Air that has passed the filter of a robot vacuum must be led from the dust bin to the underside of the fan, under 6.5 kPa of suction. Heights are in mm above the robot's inner floor, distances behind the wheel axle. The removable bin has an outlet 90 wide, from 8 to 44 high, ringed by a soft foam gasket 2.5 thick on its rear face at 82; the wall behind it is open over 104.6. The fan's inlet, 28 across, faces down at 126 behind and 17.1 high. Its two screws, 37 to either side, pass through feet on the fan that reach down to 16 high, and go into posts that stand on the floor and end 14 high. The deck above is at 47.4. Foam may be used at the joints. The bin is lifted out often, so fingers must not reach the fan; 300,000 are needed a year.

The duct has no bottom: the robot's floor closes it. That lets one ABS moulding draw straight off its core, with a single slide for the grille, and leaves only one long joint to seal. The foot stands 1 mm above the floor, for a 1.5 mm foam gasket squeezed by a third.

An upright box, 104 mm wide, faces the bin, and a flat tunnel runs from it under the fan. The tunnel is 14 mm high inside, and its 2 mm roof rests on the two posts, so the fan's own screws hold the duct down as well. The fan's feet leave 1.1 mm between roof and fan; a 1.6 mm foam ring round the hole, squeezed by about a third, closes it. At the front it reaches to 0.05 mm under the deck, which keeps it from lifting there.

Eleven slots of 5 by 32 mm form the grille, about 1,700 mm² against 800 mm² for the 32 mm hole under the fan, so the grille isn't the throttle. The slots keep fingers out, and the face round them is flat for the bin's gasket. Side walls are 1.8 mm.

The part in FreeCAD (millimetres):

```python
"""Fan duct. z counts from the ground, 25 below the robot's inner floor; y runs backward from the wheel axle."""

import math
import FreeCAD as App
import Part
from FreeCAD import Vector

FLOOR = 25
DECK_UNDER = 72.4
WALL, LEAN = 2, 0.6  # usual wall, and draft in degrees
CLEAR = 3.2
POCKET = (-88, 88, 6, 84)
FAN_AT = (0, 126)
FAN_EARS = [(-37, 126), (37, 126)]
DUCT_FOOT = 26
DUCT_TOP = 41


def rect(x0, x1, y0, y1, r=0):
    return [(x0, y0, r), (x1, y0, r), (x1, y1, r), (x0, y1, r)]


def around(at, w, h, r=0):
    return rect(at[0] - w / 2, at[0] + w / 2, at[1] - h / 2, at[1] + h / 2, r)


def flipped(points, side):
    return [(side * p[0], *p[1:]) for p in points]


def outline(points, z, grow=0):
    """A closed wire at height z through convex, counterclockwise corners (x, y) or (x, y, radius), moved outward by grow."""
    corners = [Vector(p[0], p[1], z) for p in points]
    ends, arcs = [], []
    for k, b in enumerate(corners):
        u = (b - corners[k - 1]).normalize()
        v = (corners[(k + 1) % len(corners)] - b).normalize()
        tip = b + Vector(u.y + v.y, -u.x - v.x, 0) * (grow / (1 + u.dot(v)))
        r = points[k][2] + grow if len(points[k]) > 2 and points[k][2] else 0
        half = u.getAngle(v) / 2
        start, end = tip - u * (r * math.tan(half)), tip + v * (r * math.tan(half))
        ends.append((start, end))
        if r:
            middle = tip + (v - u).normalize() * (r * (1 / math.cos(half) - 1))
            arcs.append([Part.Arc(start, middle, end).toShape()])
        else:
            arcs.append([])
    edges = []
    for k in range(len(corners)):
        edges += arcs[k]
        edges.append(Part.LineSegment(ends[k][1], ends[(k + 1) % len(corners)][0]).toShape())
    return Part.Wire(edges)


def prism(points, z0, z1, grow=0):
    """The outline extruded from z0 to z1, narrowing by its draft."""
    draft = abs(z1 - z0) * math.tan(math.radians(LEAN))
    return Part.makeLoft([outline(points, z0, grow), outline(points, z1, grow - draft)], True, True)


def rod(at, d, z0, z1):
    return Part.makeCylinder(d / 2, z1 - z0, Vector(at[0], at[1], z0))


FAN_SEAL = (46, 32)
PLENUM, TUNNEL = rect(-52, 52, POCKET[3] - 0.3, POCKET[3] + 10), [(44, POCKET[3] + 4), (44, 133, 6), (20, 147, 8)]  # the duct's upright part, and one side of its flat part


def grille_slots():
    # drawn in x, z; heights along -y
    return [
        prism(around((x, 51), 5, 32, 2), -POCKET[3] + 2, -POCKET[3] - 3.5).rotated(Vector(0, 0, 0), Vector(1, 0, 0), 90)
        for x in range(-40, 41, 8)
    ]


def make_fan_duct():
    """Leads from the grille behind the filter to the underside of the fan; the fan's screws and the deck hold it down on its gasket"""
    tunnel, top = TUNNEL + flipped(TUNNEL[::-1], -1), DECK_UNDER - 0.05
    duct = prism([(x, y, 1) for x, y, r in PLENUM], DUCT_FOOT, top)
    duct = duct.fuse(prism(tunnel, DUCT_FOOT, DUCT_TOP)).removeSplitter()
    duct = duct.cut([prism(PLENUM, FLOOR, top - 1.8, grow=-1.8), prism(tunnel, FLOOR, DUCT_TOP - WALL, grow=-1.8)])
    holes = [rod(FAN_AT, FAN_SEAL[1], DUCT_TOP - WALL, DUCT_TOP)]
    holes += [rod(p, CLEAR, DUCT_TOP - WALL, DUCT_TOP) for p in FAN_EARS]
    return duct.cut(holes + grille_slots())


result = make_fan_duct()
Part.show(result)
```
